This arm carries the undriven end of a floating roller brush, swings 5° down and 12° up from its working position, and is made 20 times a year. Take the pivot as datum: the pivot shaft ends in a 12 mm stub, 4.2 mm long, with a flat on top 4.5 mm from its axis, and an end washer clamps the arm on it; the roller's axis lies 110 mm behind and 108 below, in a bearing cup with a 42 mm spigot and three M5 screws on a 54 mm circle; an M5 spring post sits on the line between both axes, 100 mm out, and pulls up and back with 25 N. A fixed screw 35 mm ahead, its tip 18 mm below the pivot, ends the downward swing with up to 94 N when the robot is hoisted, and a 20 mm rubber buffer 142 mm behind and 38 below ends the upward one.

Hoisted, the tail under the fixed screw takes 94 N × 28 mm = 2.6 N m at its root. That is only 7 MPa in 5 mm plate, 21 mm high there, so strength does not set the thickness. The stub and the threads do: 5 mm stands 0.8 mm proud of the stub, so the washer clamps the arm, and it gives M5 six turns.

I cut it flat from mild steel, tap four holes and zinc plate it. The D-shaped pivot hole fits the stub's flat, so the arm turns with the shaft.

The outline wraps a 16 mm radius at the pivot and a 36 mm radius at the roller, which leaves at least 9 mm from each cup screw's centre to the edge. Its straight upper edge lies along the buffer at 12°. A short tail runs forward under the fixed screw. It is drawn 5° off level, so that its top lies square under the screw's tip when the arm has sunk.

CAD program (OpenSCAD, mm):

```openscad
// Idler arm. X runs forward from the robot's rear face and Z up from the floor, so the pivot lies at X 490, Z 230; Y = 0 is the middle of the plate.

$fn = 96;

function polar(centre, radius, degrees) = centre + radius * [cos(degrees), sin(degrees)];

AXLE_X = 620;
CROSS_X = [AXLE_X - 95, AXLE_X + 95];
BROOM = [380, 122];
PIVOT = [490, 230];
SINK = 5;
ARM_ANGLE = atan2(BROOM[1] - PIVOT[1], BROOM[0] - PIVOT[0]);
ARM_T = 5;
ARM_HUB_R = 16;
ARM_EYE_R = 36;
TAIL_Z = 212;
TAIL_H = 13;
CUP_SPIGOT = 42;
CUP_PCD = 54;
PIVOT_END_D = 12;
PIVOT_FLAT = 4.5;
ARM_POST = polar(PIVOT, 100, ARM_ANGLE);
CUP_SCREWS = [for (k = [0:2]) polar([0, 0], CUP_PCD / 2, 120 * k)];

module drill(points, diameter) {
    for (p = points)
        translate(p) circle(d = diameter);
}

module outline(corners, radius) {
    offset(r = radius) offset(delta = -radius) polygon(corners);
}

// The pivot's hole, with a flat on its upper side.
module pivot_hole() {
    difference() {
        circle(PIVOT_END_D / 2 + 0.1);
        translate([-PIVOT_END_D / 2, PIVOT_FLAT + 0.1])
            square([PIVOT_END_D, PIVOT_FLAT]);
    }
}

// The arm about the middle of its thickness, with a tail that lies level under the fixed screw when the arm has sunk.
module broom_arm() {
    tail = CROSS_X[0] + 10 - PIVOT[0];
    top = TAIL_Z - PIVOT[1];

    rotate([90, 0, 0])
        linear_extrude(height = ARM_T, center = true)
            difference() {
                union() {
                    hull() {
                        translate(PIVOT) circle(ARM_HUB_R);
                        translate(BROOM) circle(ARM_EYE_R);
                    }
                    translate(PIVOT) rotate(-SINK)
                        outline([[-40, top - 2.5 * TAIL_H], [tail, top - TAIL_H], [tail, top], [-25, top]], 3);
                }
                translate(PIVOT) pivot_hole();
                translate(BROOM) circle(CUP_SPIGOT / 2 + 0.1);
                drill([for (s = CUP_SCREWS) BROOM + [s[1], s[0]]], 5);
                drill([ARM_POST], 5);
            }
}

broom_arm();
```
